Inside the plastic tub of a bench instrument, this part carries the electrics and a module bay, bonds to mains earth and forms the connector panel; 3,000 are needed a year. In mm right of centre, forward of the panel's outer face and above the bench, it rests on tub bosses 22 high at ±106, 8, 70, 275 and 346 forward (screwed at 70 and 275, plain rests at the others), and holds the bay at 97 high (±105, 342 forward; allow 98 N on this pair) and 92.5 high (0 and ±105, 10 forward), a power supply on its floor (−73 and −3, 138 and 318 forward) and a processor board 45 above it (−92 and 32, 26 and 96 forward). The panel shows through a 250 wide window, 26 to 86 high, admits cooling air but no fingers, and takes the mains inlet (72.5, 61 high), switch (102, 70), fuses (85.5, 33.5) and data sockets from −75 to 15, about 77 high.

Earth bonding and many openings in one panel call for sheet metal. I laser cut and bend one piece of 1.2 mm galvanised steel: it conducts from floor to panel without joints, and its zinc protects it without paint that would insulate the earth stud.

The floor turns up at the rear into the panel, which is 256 mm wide and so overlaps the window by 3 mm at each side. At the front, two legs 26 mm wide rise to the bay. Panel and legs end in flanges about 18 mm deep, with holes for clinch nuts, because the sheet is too thin for threads.

With 49 N on each leg, 10.4 mm from its wall, the bend sees 49 × 10.4 / (26 × 1.2² / 6) = 82 MPa, which mild steel carries.

Air enters through 70 slots, 3 mm wide, too narrow for a finger. They open about 2,900 mm² in all.

The model, in build123d:

```python
"""Chassis. x is right of centre and z is above the bench; y runs rearward, with the panel's outer face at y = 220."""

from math import radians, tan
from build123d import *

ADD = Mode.ADD
CUT = Mode.SUBTRACT
SIDES = (1, -1)


def pairs(x, *ys):
    """Places on both sides of the middle plane."""
    return [(s * x, y) for y in ys for s in SIDES]


def slope(degrees):
    return tan(radians(degrees))


WALL = 3
STEEL = 2
WINDOW_HALF = 125
PANEL_Y = 220
CHASSIS_Z, CHASSIS_T, CHASSIS_FRONT, CHASSIS_HALF, LEG_X = 22, 1.2, -133, 118, 92
CHASSIS_TOP = CHASSIS_Z + CHASSIS_T
CHASSIS_SCREWS = pairs(106, -55, 150)
SUPPLY_AT = (-38, -8)
SUPPLY_HOLES = pairs(35, -90, 90)
CPU_SCREWS = [(x, y) for x in (-92, 32) for y in (124, 194)]
SIGNAL_TIES, MAINS_TIE = [(50, y) for y in (75, 0, -110)], (50, 155)
SWITCH_AT, INLET_AT, FUSES_AT, EARTH_AT = (102, 70), (72.5, 61), (85.5, 33.5), (89.5, 73)
INLET_SCREWS = [(INLET_AT[0], INLET_AT[1] + s * 20) for s in SIDES]
NET_X, USB_B_X, USB_A_X, SERIAL_AT = 15, -4, (-39.5, -58), (-75, 78)
PANEL_WINDOWS = [(*SWITCH_AT, 13, 19.4), (*INLET_AT, 20, 27.6), (NET_X, 76.8, 16.6, 14.4),
                 (USB_B_X, 75.3, 12.6, 11.6), *[(x, 77.8, 15, 16.4) for x in USB_A_X], (31.5, 83, 11, 3), (-90.5, 83, 11, 3)]
SLOT_W, SLOT_PITCH = 3, 5.9
SLOT_ROWS = [(-116.5, 35, 12, 30), (-113.5, 52, 17, 29), (42.5, 71.5, 17, 3), (-110.5, 71.5, 17, 2),
             (104.5, 35, 12, 3), (113.5, 52, 17, 2), (113.5, 71.5, 17, 1)]  # first x, z, length, count
BAY_Z = 100
SILL_Z = 92.5
SILL_SCREWS = [(x, 210) for x in (-105, 0, 105)]
SHELF_SCREWS = pairs(105, -122)


def outline(points):
    """A polygon; a third number rounds that corner."""
    with BuildSketch() as s:
        Polygon(*[p[:2] for p in points], align=None)
        for u, v, r in (p for p in points if len(p) == 3):
            fillet(s.vertices().sort_by_distance((u, v, 0))[0], r)
    return s.sketch


def across(axis, at):
    return {"X": Plane.YZ.offset(at), "Y": Plane.XZ.offset(-at), "Z": Plane.XY.offset(at)}[axis]


def prism(axis, start, end, shape, mode=ADD):
    """A sketch or list of corners, extruded along an axis."""
    face = across(axis, start) * (outline(shape) if isinstance(shape, list) else shape)
    return extrude(face, end - start, dir=getattr(Axis, axis).direction, mode=mode)


def turned(profile, places=((0, 0),), mode=ADD, axis="Z"):
    """A profile of radii and heights, revolved at each place."""
    way = -1 if axis == "Y" else 1
    solid = revolve(Plane.XZ * outline([(r, way * z, *rest) for r, z, *rest in profile]), Axis.Z, mode=Mode.PRIVATE)
    add([across(axis, 0) * Pos(u, v) * solid for u, v in places], mode=mode)


def pins(d, z0, z1, places=((0, 0),), draft=0, mode=ADD, axis="Z"):
    turned([(0, z0), (d / 2, z0), (d / 2 - abs(z1 - z0) * slope(draft), z1), (0, z1)], places, mode, axis)


def holes(d, z0, z1, places=((0, 0),), draft=0, axis="Z"):
    pins(d, z0, z1, places, draft, CUT, axis)


def strip(axis, start, end, middle, t=STEEL, r=None):
    """Bent sheet along a middle line, with inside radius r."""
    ways, corners = [(Vector(b) - Vector(a)).normalized() for a, b in zip(middle, middle[1:])], []
    for s in SIDES:
        for point, a, b in list(zip(middle, ways[:1] + ways, ways + ways[-1:]))[::s]:
            u, v, _ = Vector(point) + (a + b).cross(Vector(0, 0, s * t / 2)) / (1 + a.dot(b))
            corners.append((u, v) if a is b else (u, v, (r or t) + t * (s * a.cross(b).Z > 0)))
    prism(axis, start, end, corners)


def beside(line, z):
    """The area between a line and the height z."""
    return [*line, (line[-1][0], z), (line[0][0], z)]


t = CHASSIS_T
z, rear, front, shelf = CHASSIS_Z + t / 2, PANEL_Y - t / 2, CHASSIS_FRONT + t / 2, BAY_Z - WALL
with BuildPart() as p:
    strip("X", -WINDOW_HALF - 3, WINDOW_HALF + 3, [(200, z), (rear, z), (rear, SILL_Z - t / 2), (202, SILL_Z - t / 2)], t)
    prism("X", -CHASSIS_HALF, CHASSIS_HALF, beside([(front + 5, CHASSIS_Z), (200, CHASSIS_Z)], CHASSIS_TOP))
    for s in SIDES:  # legs under the bay
        strip("X", s * LEG_X, s * CHASSIS_HALF, [(0, z), (front, z), (front, shelf - t / 2), (front + 18, shelf - t / 2)], t)
    for places, top in ((SILL_SCREWS, SILL_Z), (SHELF_SCREWS, shelf)):  # for clinch nuts
        holes(5.4, top, top - t, places)
    holes(4.5, CHASSIS_Z, CHASSIS_TOP, CHASSIS_SCREWS + [(SUPPLY_AT[0] + x, SUPPLY_AT[1] + y) for x, y in SUPPLY_HOLES])
    holes(3.4, CHASSIS_Z, CHASSIS_TOP, CPU_SCREWS)
    for s in SIDES:  # bridges for cable ties
        holes(4.5, CHASSIS_Z, CHASSIS_TOP, [(x + 4 * s, y) for x, y in SIGNAL_TIES] + [(MAINS_TIE[0], MAINS_TIE[1] + 4 * s)])
    with BuildSketch(across("Y", PANEL_Y)):
        for x, height, length, count in SLOT_ROWS:
            with Locations([(x + SLOT_PITCH * k, height) for k in range(count)]):
                SlotOverall(length, SLOT_W, rotation=90)
        for x, height, wide, high in PANEL_WINDOWS:
            with Locations((x, height)):
                Rectangle(wide, high)
        for d, places in ((4.2, INLET_SCREWS), (4, [EARTH_AT]), (9.1, [(FUSES_AT[0] + s * 6, FUSES_AT[1]) for s in SIDES]), (12.5, [SERIAL_AT])):
            with Locations(places):
                Circle(d / 2)
    extrude(amount=3, mode=CUT)

result = p.part
```
